Task: hold a round 17 mm floating cable so that a tug never reaches its watertight connection. The same part is used at both ends of the cable.

- Place one: a flat plastic wall. Place two: the inside of a pipe of 96 mm inner radius, with the cable running round the circumference.
- Both walls have two 4.6 mm holes, 27 mm apart, one on each side of the cable. Screws of 4.2 mm come through from the far side and project about 12 mm.
- The cable lies directly on the wall.
- Pull along the cable: up to 235 N, the weight of the robot.
- The jacket is soft and must not be cut.
- Constantly wet with pool water.
- 4,000 a year.

The screws arrive through the wall, so the clamp itself has to hold their threads. That and the steady squeeze call for a stiff plastic; glass-filled nylon does both and does not rust.

It is a saddle 14 mm wide with a 3 mm arch over the cable. A 9 mm boss, 15 mm high, stands on each side at 13.5 mm from the middle. Its 3.4 mm hole takes the full 12 mm of thread. Each screw carries about 118 N across its axis at full pull.

Smooth plastic on a wet jacket would slip, so two ribs under the arch press into the cable, by 1 mm on the flat wall. They are about 1.2 mm wide at their flat tips, with sloping flanks, to dent the jacket without cutting it. The grip at 235 N still has to be tested.

On the curved wall a 14 mm foot stands on its edges with only 0.26 mm of gap beneath, so one flat-footed part suits both places. The cable lies 0.2 mm deeper under the ribs there, which leaves them about 0.8 mm of bite: the pipe is the weaker place, and the grip has to be tested in it too.

The part in build123d (millimetres):

```python
"""Cable clamp. A saddle with its feet on z = 0. The floating cable lies along y, and two ribs bite into its jacket."""

import math
from build123d import *

WALL = 3
DRAFT = 1
SHUT_OFF = 3.2  # degrees off the pull, where a mould's steel shuts on steel
PILOT = 3.3
BOSS_D = 9
CABLE_D = 17
CLAMP_W = 14
CLAMP_SCREW = 13.5
CLAMP_BITE = 1
TOP = Plane.XY
SIDE = Plane.XZ
CUT = Mode.SUBTRACT


def rect(u0, u1, v0, v1, r=0):
    return [(u0, v0, r), (u1, v0, r), (u1, v1, r), (u0, v1, r)]


def centred(at, w, h, r=0):
    return rect(at[0] - w / 2, at[0] + w / 2, at[1] - h / 2, at[1] + h / 2, r)


def corners(outline):
    """Each corner with its radius and the directions in which the outline comes and goes."""
    points = [Vector(p[0], p[1]) for p in outline]
    for k, p in enumerate(points):
        yield p, (*outline[k], 0)[2], (p - points[k - 1]).normalized(), (points[(k + 1) % len(points)] - p).normalized()


def grown(outline, by):
    hand = math.copysign(1, sum(a[0] * b[1] - a[1] * b[0] for a, b in zip(outline, outline[1:] + outline[:1])))
    out = []
    for p, r, come, go in corners(outline):
        q = p + Vector(come.Y + go.Y, -come.X - go.X) * (hand * by / (1 + come.dot(go)))
        out.append((q.X, q.Y, r and max(r + by * math.copysign(1, hand * come.cross(go).Z), 0.2)))
    return out


def sketch(outline, h=0, on=TOP):
    ends, edges = [], []
    for p, r, come, go in corners(outline):
        half = math.acos(max(min(come.dot(go), 1), -1)) / 2
        ends.append((p - come * r * math.tan(half), p + (go - come).normalized() * r * (1 / math.cos(half) - 1) if r else None, p + go * r * math.tan(half)))
    for (a, middle, b), after in zip(ends, ends[1:] + ends[:1]):
        if middle is not None:
            edges.append(Edge.make_three_point_arc(a, middle, b))
        if (after[0] - b).length > 1e-6:
            edges.append(Edge.make_line(b, after[0]))
    return on.offset(h) * Face(Wire(edges))


def lean(depth, draft=DRAFT):
    return abs(depth) * math.tan(math.radians(draft))


def prism(outline, h0, h1, draft=0, on=TOP):
    """The outline at h0, carried to h1 and narrowing by the draft angle."""
    if not draft:
        return Solid.extrude(sketch(outline, h0, on), on.z_dir * (h1 - h0))
    return stack([(outline, h0), (grown(outline, -lean(h1 - h0, draft)), h1)], on)


def stack(levels, on=TOP, ruled=True):
    return Solid.make_loft([sketch(outline, h, on).outer_wire() for outline, h in levels], ruled)


def turned(profile, at=(0, 0), on=TOP):
    """A profile of (radius, height) revolved about the plane's normal."""
    return on * (Pos(*at) * Solid.revolve(sketch(profile, 0, SIDE), 360, Axis.Z))


def peg(at, d, h0, h1, draft=0, on=TOP):
    return turned([(0, h0), (d / 2, h0), (d / 2 - lean(h1 - h0, draft), h1), (0, h1)], at, on)


r, half = CABLE_D / 2, CLAMP_W / 2
arch = lambda wide, high, low: [(-wide - lean(high), low), (wide + lean(high), low), (wide, high, wide - 0.3), (-wide, high, wide - 0.3)]
with BuildPart() as clamp:
    add(prism(arch(r + WALL, CABLE_D + WALL, 0), -half, half, on=SIDE) & prism(centred((0, 0), 40, CLAMP_W), 0, 25, SHUT_OFF))
    add([peg((side * CLAMP_SCREW, 0), BOSS_D, 0, 15, DRAFT) for side in (-1, 1)])
    ribs = [prism(rect(-r - 1, r + 1, y - 1, y + 1), CABLE_D + 1, CABLE_D - CLAMP_BITE, 12) for y in (-3.5, 3.5)]
    add(prism(arch(r, CABLE_D, -1), -half, half, on=SIDE).cut(*ribs), mode=CUT)
    add([peg((side * CLAMP_SCREW, 0), PILOT + 0.1, 0, 15, 0.55) for side in (-1, 1)], mode=CUT)

result = clamp.part
```
